This is the right half of a display aircraft's tailplane. It also carries a propeller that visitors spin by hand. Measure x from the centreline, y aft from the nose datum, z up.

The skin is given: level at z 19, 8 mm thick near the root and 1.4 at the tip, 182 mm out. A slim round pod, 66 mm long, lies fore and aft at x 83 and ends in a flat face at y 546. The propeller is held there by an M2 screw in a heat-set insert (hole 3.2, length 4) on the pod's axis.

The root is glued to the flank of the tail cone, about 12 mm from the centreline and supplied as a surface. A 4 mm carbon rod comes out of it at y 507 and reaches x 45.

Expect 3 N on the tip. Weight this far aft is unwelcome. Ten a year.

A heat-set insert wants a plastic that melts, and the tail wants little weight. PA12 suits both better than resin, which is heavier and does not melt. The half is sintered flat, and pod and plane are one piece.

At the root the rod alone could carry the tip load: 3 N × 170 mm / 6.3 mm³ = 81 MPa, well within carbon. Its hole is 4.2 mm and ends at x 46, just past the rod. It is drilled to size in a jig, because it decides whether the tailplane sits level.

Ahead of the rod a small tapering bay runs out to x 42. It saves mass and is open at the root, where the powder runs out and the glue joint closes it.

The insert's hole is drilled 6 mm deep, 2 mm more than the insert, to take the melt and the screw's tip. The root follows the cone with 0.1 mm for glue.

CAD program (build123d, mm):

```python
"""Tailplane right. Here x points to the aircraft's left, so this half lies at negative x."""

import math
from functools import cache
from build123d import *

GLUE = 0.1  # bond line on open faces
PIN_PLAY = 0.2  # on the diameter of pins and plugs in machined holes
SPARE = 1  # room for glue at the end of a blind hole, so that the joint's faces close first
LEAD = 0.3  # lead-in chamfers
EDGE = 0.9  # thickness of trailing edges
FUSELAGE = (
    (4.5, 0.6, -48.6, -47.4, -48, 2, 2),
    (4.8, 2.6, -50.3, -45.4, -47.9, 2, 2),
    (6, 6, -53, -42, -47.5, 2, 2),
    (10, 11.5, -56.5, -36.5, -46.5, 2, 2.1),
    (25, 23, -61.5, -21, -43, 2.1, 2.3),
    (54, 35, -65.5, 0, -37, 2.2, 2.5),
    (102, 47, -69, 25, -29, 2.4, 2.7),
    (151, 53, -72, 41, -22, 2.6, 2.8),
    (200, 55, -72, 47.5, -15, 2.8, 2.8),
    (250, 52, -68.5, 48, -8, 2.8, 2.7),
    (300, 44, -57.5, 44, 0, 2.7, 2.5),
    (350, 33, -40, 40, 7, 2.5, 2.3),
    (400, 23, -19, 37, 14, 2.3, 2.1),
    (450, 16, -2, 35, 18, 2.2, 2),
    (500, 12, 7, 34, 21, 2.1, 2),
    (548, 8, 13, 32, 22, 2, 2),
    (563, 5, 17, 28, 22.5, 2, 2),
    (567, 2.4, 20, 25, 22.5, 2, 2),
    (567.8, 0.6, 21.9, 23.1, 22.5, 2, 2),
)
CHINE = 15  # the more a section's nose droops, the sharper it is; at this droop it is a wedge
TAIL_Z = 19
TAILPLANE = (
    (5, TAIL_Z, 462, 540, 8.5, 0, 0),
    (18, TAIL_Z, 472, 540, 8, 0, 0),
    (40, TAIL_Z, 485, 540, 6.4, 0, 0),
    (158, TAIL_Z, 510, 538, 3.4, 0, 0),
    (175, TAIL_Z, 517, 537, 2.6, 0, 0),
    (182, TAIL_Z, 527, 536, 1.4, 0, 0),
)
TAILPLANE_BAY = ((4, TAIL_Z, 484, 502, 4.8, 4.8), (20, TAIL_Z, 487, 502, 4.6, 4.8), (42, TAIL_Z, 495, 502, 3.2, 3.6))  # x, z, front, back, and its height at both; open at the root
PUSHER_X, POD_END = 83, 546
POD = ((0, -66), (3.8, -62), (7, -46), (8, -24), (7.4, -8), (6.5, 0))  # radius, distance from its end
TAIL_SPAR_D, TAIL_SPAR_L, TAIL_SPAR_Y = 4, 90, 507
M2_INSERT = 3.2
M2_INSERT_L = 4
MELT_ROOM = 2  # under each insert, for the melt and the screw's tip
AFT = Rot(-90, 0, 0)


def spaced(rows, count, crowd=0):
    """Rows at even steps (closer toward the ends, by `crowd`), on curves that pass through the given ones and never overshoot them."""
    steps = [math.dist(a[:4], b[:4]) for a, b in zip(rows, rows[1:])]
    rates = [[(v - u) / h for u, v in zip(a, b)] for a, b, h in zip(rows, rows[1:], steps)]
    slopes = [rates[0], *([2 * p * q / (p + q) if p * q > 0 else 0 for p, q in zip(a, b)] for a, b in zip(rates, rates[1:])), rates[-1]]
    out = []
    for i in range(count):
        u = i / (count - 1)
        s, k = sum(steps) * (u - crowd * math.sin(math.tau * u) / math.tau), 0
        while k < len(steps) - 1 and s > steps[k]:
            s, k = s - steps[k], k + 1
        t, h = s / steps[k], steps[k]
        ends = zip(rows[k], rows[k + 1], slopes[k], slopes[k + 1])
        out.append([a + t * t * (3 - 2 * t) * (b - a) + t * (1 - t) * h * ((1 - t) * p - t * q) for a, b, p, q in ends])
    return out


def inset(rows, wall):
    """The rows of the surface that lies a wall's thickness under a hull."""
    out = []
    for k, row in enumerate(rows):
        a, b = rows[max(k - 1, 0)], rows[min(k + 1, len(rows) - 1)]
        flare = [way * (b[i] - a[i]) / (b[0] - a[0]) for i, way in ((1, 1), (2, -1), (3, 1))]
        along = wall * math.sin(math.atan(sum(flare) / 3))
        half, bottom, top = (f * along - wall * math.hypot(1, f) for f in flare)
        out.append([row[0] + along, row[1] + half, row[2] - bottom, row[3] + top, *row[4:]])
    return [row for row in out if min(row[1], row[4] - row[2], row[3] - row[4]) > 0.4]


def hull_section(y, half, bottom, top, mid, above, below):
    """Two half superellipses that meet at the widest level."""
    edges, step = [], math.pi / 12
    for high, n in ((top - mid, above), (bottom - mid, below)):
        rays = [(math.cos(k * step), math.sin(k * step)) for k in range(13)]
        rays = [(c / (reach := (abs(c) ** n + abs(s) ** n) ** (1 / n)), s / reach) for c, s in rays]
        points = [Vector(half * c, y, mid + high * s) for c, s in rays]
        edges.append(Edge.make_spline(points, [Vector(0, 0, way * high * step) for way in (1, -1)], parameters=list(range(13)), scale=False))
    return Face(Wire(edges))


def foil_section(nose, aft, up, chord, thick, edge, droop=0):
    """A NACA four-digit section with a blunt trailing edge."""
    points = []
    for k in range(-10, 11):
        s = (1 - math.cos(k * math.pi / 10)) / 2
        t = s ** (1 + 0.8 * droop / CHINE)
        half = 5 * (thick - edge / 3) * (0.2969 * t**0.5 - 0.126 * t - 0.3516 * t**2 + 0.2843 * t**3 - 0.1036 * t**4) + edge * t / 2
        points.append(nose + aft * (chord * s) + up * (math.copysign(half, k) - droop * max(1 - 2 * s, 0) ** 2))
    run = [math.sin(k * math.pi / 24) for k in range(-10, 11)]
    return Face(Wire([Edge.make_spline(points, parameters=run), Edge.make_line(points[-1], points[0])]))


@cache
def hull(rows, wall, count):
    with BuildPart() as body:
        loft([hull_section(*row) for row in inset(spaced(rows, count, 0.7), wall)])
    return body.part


@cache
def foil(rows, count, edge=EDGE, wall=0):
    sections = []
    for x, z, front, back, thick, lean, droop in spaced(rows, count):
        up = Vector(0, 0, 1).rotate(Axis.Y, -lean)
        sections.append(foil_section(Vector(x, front + wall, z), Vector(0, 1, 0), up, back - front - 2 * wall, thick - 2 * wall, edge - 2 * wall, droop))
    with BuildPart() as body:
        loft(sections)
    return body.part


def fuselage(wall=0):
    return hull(FUSELAGE, wall, 64)


def socket(d, depth, clear=0.5):
    """A blind hole down from z = 0, with its lead-in."""
    r = d / 2
    with BuildPart() as hole:
        with BuildSketch(Plane.XZ):
            Polygon((0, -depth), (r, -depth), (r, -LEAD), (r + LEAD, 0), (r + LEAD, clear), (0, clear), align=None)
        revolve(axis=Axis.Z)
    return hole.part


def insert_seat():
    return socket(M2_INSERT, M2_INSERT_L + MELT_ROOM)


def bay(rows):
    """A tapering room inside a wing."""
    with BuildPart() as room:
        for x, z, front, back, first, second in rows:
            with BuildSketch(Plane.YZ.offset(x)):
                Polygon((front, z - first / 2), (back, z - second / 2), (back, z + second / 2), (front, z + first / 2), align=None)
        loft(ruled=True)
    return room.part


TAIL_SPAR_PLACE = Pos(0, TAIL_SPAR_Y, TAIL_Z) * Rot(0, 90, 0)


def pod_place(side=1):
    return Pos(side * PUSHER_X, POD_END, TAIL_Z) * AFT


@cache
def make_tailplane_left():
    with BuildPart() as pod:
        with BuildSketch(Plane.XZ):
            with BuildLine():
                Spline(*POD, tangents=((1, 0), (-0.15, 1)))
                Polyline(POD[-1], (0, 0), POD[0])
            make_face()
        revolve(axis=Axis.Z)
    with BuildPart() as tailplane:
        add(foil(TAILPLANE, 30))
        add(fuselage(-GLUE), mode=Mode.SUBTRACT)
        add(bay(TAILPLANE_BAY), mode=Mode.SUBTRACT)
        with Locations(pod_place() * Rot(0, 0, 90)):
            add(pod.part)
            add(insert_seat(), mode=Mode.SUBTRACT)
        with Locations(TAIL_SPAR_PLACE):
            Cylinder((TAIL_SPAR_D + PIN_PLAY) / 2, TAIL_SPAR_L + 2 * SPARE, mode=Mode.SUBTRACT)
    return tailplane.part


piece = make_tailplane_left()

with BuildPart() as other:
    add(piece)
    mirror(about=Plane.YZ, mode=Mode.REPLACE)

result = other.part
```
